This housing carries the spindle of a tilting welding table in two taper roller bearings. Heights are from the underside of the cradle's floor.

- Cradle: the 12 mm floor and a 10 mm shelf, its top at 96 mm, hold the housing in 120.2 mm holes.
- Upper bearing 30211: cup 100 mm outside and 84 mm inside at its back, which faces down at 142 mm.
- Lower bearing 30210: cup 90 and 74 mm, its back facing up at 19 mm.
- Lip seals 10 mm wide, 100 and 90 mm outside, end at 177 and −14 mm.
- A gear turns at 179 mm.
- One M6 grease nipple at the front, at 52 mm, serves both bearings.
- Load: 9.6 kN across the upper bearing with 250 kg tilted; 4.9 kN downward with 500 kg level.
- Worn cups must come out.
- 300 a year.

The two bearing seats must share one axis. The part is turned from thick S355 tube, which welds well to floor and shelf. The seats are finished after welding, in one setting.

- It is 120 mm outside and 191 mm long, and ends 2 mm below the gear.
- The seats are 99.97 and 89.97 mm, 0.03 mm under the cups, for a press fit. Each bore runs on to hold its seal as well: the upper is 35 mm deep for 22.75 + 10 mm, the lower 33 mm for 21.75 + 10.
- The thinnest wall, round the upper seat, is 10 mm.
- Between the seats the bore is 80 mm. That leaves 3 mm of the lower cup's back free for a drift, but would hide the upper cup's back. A 90 mm step, 15 mm long, bares 3 mm there too.
- A 6 mm tapped hole for the nipple opens between the bearings, so grease reaches both.

CAD program (FreeCAD, mm):

```python
"""Bearing tube. z = 0 is its lower end, 14 mm below the underside of the cradle's floor; the front is -Y.
The heights in the constants are from the workshop's floor, which lies 333 mm below that underside."""

import FreeCAD as App
import Part
from FreeCAD import Vector

TIGHT = 0.03  # the seats' diameters are this much under the cups'
TUBE_D, TUBE_BOTTOM, TUBE_EDGE = 120, 319, 1
TUBE_BORE, TUBE_TOP, TUBE_NIPPLE_Z = 80, 510, 385
UPPER_BEARING, UPPER_SEAT = (55, 100, 22.75, 21, 18), 475  # 30211: d, D, T, B, C
LOWER_BEARING, LOWER_SEAT = (50, 90, 21.75, 20, 17), 352  # 30210
ABUTMENT_D, ABUTMENT_L = 90, 15  # the upper cup's back stands free for a drift

r, upper, lower = TUBE_D / 2, (UPPER_BEARING[1] - TIGHT) / 2, (LOWER_BEARING[1] - TIGHT) / 2
c = TUBE_EDGE
profile = [(lower + c, TUBE_BOTTOM), (r - c, TUBE_BOTTOM), (r, TUBE_BOTTOM + c), (r, TUBE_TOP - c), (r - c, TUBE_TOP), (upper + c, TUBE_TOP), (upper, TUBE_TOP - c),
           (upper, UPPER_SEAT), (ABUTMENT_D / 2, UPPER_SEAT), (ABUTMENT_D / 2, UPPER_SEAT - ABUTMENT_L), (TUBE_BORE / 2, UPPER_SEAT - ABUTMENT_L),
           (TUBE_BORE / 2, LOWER_SEAT), (lower, LOWER_SEAT), (lower, TUBE_BOTTOM + c)]
points = [Vector(u, 0, z - TUBE_BOTTOM) for u, z in profile]
tube = Part.Face(Part.makePolygon(points + points[:1])).revolve(Vector(0, 0, 0), Vector(0, 0, 1), 360)
nipple = Part.makeCylinder(3, r, Vector(0, -r, TUBE_NIPPLE_Z - TUBE_BOTTOM), Vector(0, 1, 0))  # grease for both bearings; it leaves under the upper seal's lip, which faces out

result = tube.cut(nipple)
Part.show(result)
```
